Requirements for the part that turns a piston's stroke into jaw travel in a three-jaw gripper (500 a year). z = 0 is its lower end, which sits on the piston.
- Jaws at 30, 150 and 270°: each has a sloping T-slot, 7.1 mm wide and 3.1 mm thick, with a 4.2 mm mouth towards the axis. The slot's outer face stands 41.8° from the axis and passes radius 11.57 at z 25.2 when closed. The jaws' undersides then lie at z 19.7.
- It must pull and push: 1,220 N down, 1,280 N up.
- Housing: 10 mm bore with an O-ring guides it below the jaws. Its room is a three-armed star, with arms 10.4 mm wide that reach radius 17.2 towards the jaws. Relative to this part, it lies above z 16.7 when closed and below 25.5 when open.
- Piston: 10 mm pilot, M5 screw from below, and a 1.5 mm pin standing 1.8 mm high, 4.1 mm from the axis towards 270°.
- Greased, millions of strokes.

Everything here slides under load, so it is 16MnCr5, turned, milled to a three-armed star, case-hardened, and ground on stem and ramps.

Each arm is 6.8 mm wide. Two grooves cut from the sides leave a T-head 3 mm thick on a 3.4 mm web. In the jaw's slot that gives 0.05 mm play on each face and 0.15 mm at each side. The hooks' backs can then stay as milled and hardened.

Pulling down, each jaw loads its hook with about 407 / 0.74 = 550 N, taking friction as 0.1. Closed, 5.5 mm of height is engaged, or 7.3 mm along the slope, so the web carries 550 / (3.4 × 7.3) = 22 MPa. The groove roots are rounded to 0.38 mm.

The arms end at radius 16 with chamfered corners, which find the slots when the wedge is lowered in. The 9.94 mm stem has a tapered end for the O-ring, a notch for the pin and an M5 thread 10 mm deep.

CAD program (CadQuery, mm):

```python
"""Wedge."""

from math import atan2, cos, degrees, radians, sin, tan
import cadquery as cq

JAW_ANGLES = (270, 150, 30)  # jaws 1, 2 and 3
JAW_STROKE = 6
PISTON_STROKE = 6.7
RAMP_ANGLE = degrees(atan2(JAW_STROKE, PISTON_STROKE))
PITCH = {2: 0.4, 2.5: 0.45, 3: 0.5, 4: 0.7, 5: 0.8}
RUN_OUT = 1.75  # pitches of drilled hole under a blind thread
DRILL_POINT = 140
SEAL_LEAD, SEAL_LEAD_L = 0.3, 0.8  # lead-in for the housing's O-ring
STEM_BORE, STEM_PLAY = 10, 0.06  # the hard coat in the housing's bore takes half of the play
PISTON_SCREW = 5
PIN_R = 4.1
PIN_NOTCH_W, PIN_NOTCH_H = 1.7, 2.1  # in the rim of the stem's end
STEM_D = STEM_BORE - STEM_PLAY
STEM_L, STEM_THREAD = 17.2, 10
WEDGE_H, ARM_W, ARM_R, ARM_FILLET, ARM_LEAD = 8, 6.8, 16, 3.3, 0.8
RAMP_R = 11.5  # centre to a ramp's upper edge
HOOK_T = 3
HOOK_WEB = 3.4
HOOK_GROOVE = 3.4
HOOK_ROOT = 0.38
HOOK_EDGE = 0.4
WEDGE_TOP = STEM_L + WEDGE_H


def turned(x, y, angle):
    a = radians(angle)
    return x * cos(a) - y * sin(a), x * sin(a) + y * cos(a)


def ramp_plane(x, z, angle=0):
    """The plane of a ramp through (x, z): its x runs down the slope, its z points at the jaw."""
    s, c = sin(radians(RAMP_ANGLE)), cos(radians(RAMP_ANGLE))
    return cq.Plane((*turned(x, 0, angle), z), xDir=(*turned(s, 0, angle), -c), normal=(*turned(c, 0, angle), s))


def across(ramp):
    """The section square to a ramp: its x runs sideways, its y points at the jaw."""
    return cq.Plane(ramp.origin, xDir=ramp.yDir, normal=ramp.xDir)


def point_length(d):
    return d / 2 / tan(radians(DRILL_POINT / 2))


arm = (
    cq.Workplane("XY", origin=(0, 0, STEM_L))
    .box(ARM_R, ARM_W, WEDGE_H, centered=(False, True, False))
    .edges(">X and |Z")
    .chamfer(ARM_LEAD)
)
wedge = cq.Workplane("XY")
for angle in JAW_ANGLES:
    wedge = wedge.union(arm.rotate((0, 0, 0), (0, 0, 1), angle))
wedge = (
    wedge.edges("|Z")
    .edges(cq.selectors.BoxSelector((-ARM_W, -ARM_W, 0), (ARM_W, ARM_W, WEDGE_TOP)))
    .fillet(ARM_FILLET)
)

# Each arm has a ramp and two grooves with rounded roots, which leave its T-hook
hook = (
    cq.Sketch()
    .push([(side * (HOOK_WEB + HOOK_GROOVE) / 2, -HOOK_T - HOOK_GROOVE / 2) for side in (-1, 1)])
    .rect(HOOK_GROOVE, HOOK_GROOVE)
    .reset()
    .vertices()
    .fillet(HOOK_ROOT)
    .reset()
    .push([(side * ARM_W / 2, z) for side in (-1, 1) for z in (0, -HOOK_T)])
    .regularPolygon(HOOK_EDGE, 4)
    .reset()
    .clean()
)
ramps = [ramp_plane(RAMP_R, WEDGE_TOP, angle) for angle in JAW_ANGLES]
for ramp in ramps:
    wedge = wedge.cut(cq.Workplane(ramp).box(2 * ARM_R, 2 * ARM_W, WEDGE_H, centered=(True, True, False)))
for ramp in ramps:
    wedge = wedge.cut(cq.Workplane(across(ramp)).workplane(offset=-ARM_R).placeSketch(hook).extrude(2 * ARM_R))

stem = (
    cq.Workplane("XZ")
    .polyline([(0, 0), (STEM_D / 2 - SEAL_LEAD, 0), (STEM_D / 2, SEAL_LEAD_L), (STEM_D / 2, STEM_L), (0, STEM_L)])
    .close()
    .revolve(360, (0, 0), (0, 1))
)
core_d = PISTON_SCREW - PITCH[PISTON_SCREW]
drill_depth = STEM_THREAD + RUN_OUT * PITCH[PISTON_SCREW]
thread = (
    cq.Workplane("XZ")
    .polyline(
        [
            (0, 0),
            (PISTON_SCREW / 2, 0),
            (PISTON_SCREW / 2, STEM_THREAD),
            (core_d / 2, STEM_THREAD),
            (core_d / 2, drill_depth),
            (0, drill_depth + point_length(core_d)),
        ]
    )
    .close()
    .revolve(360, (0, 0), (0, 1))
)
pin_notch = (
    cq.Workplane("XY")
    .transformed(rotate=(0, 0, JAW_ANGLES[0]))
    .center(STEM_D, 0)
    .slot2D(2 * (STEM_D - PIN_R) + PIN_NOTCH_W, PIN_NOTCH_W)
    .extrude(PIN_NOTCH_H)
)
wedge = wedge.union(stem).cut(thread).cut(pin_notch)

result = wedge
```
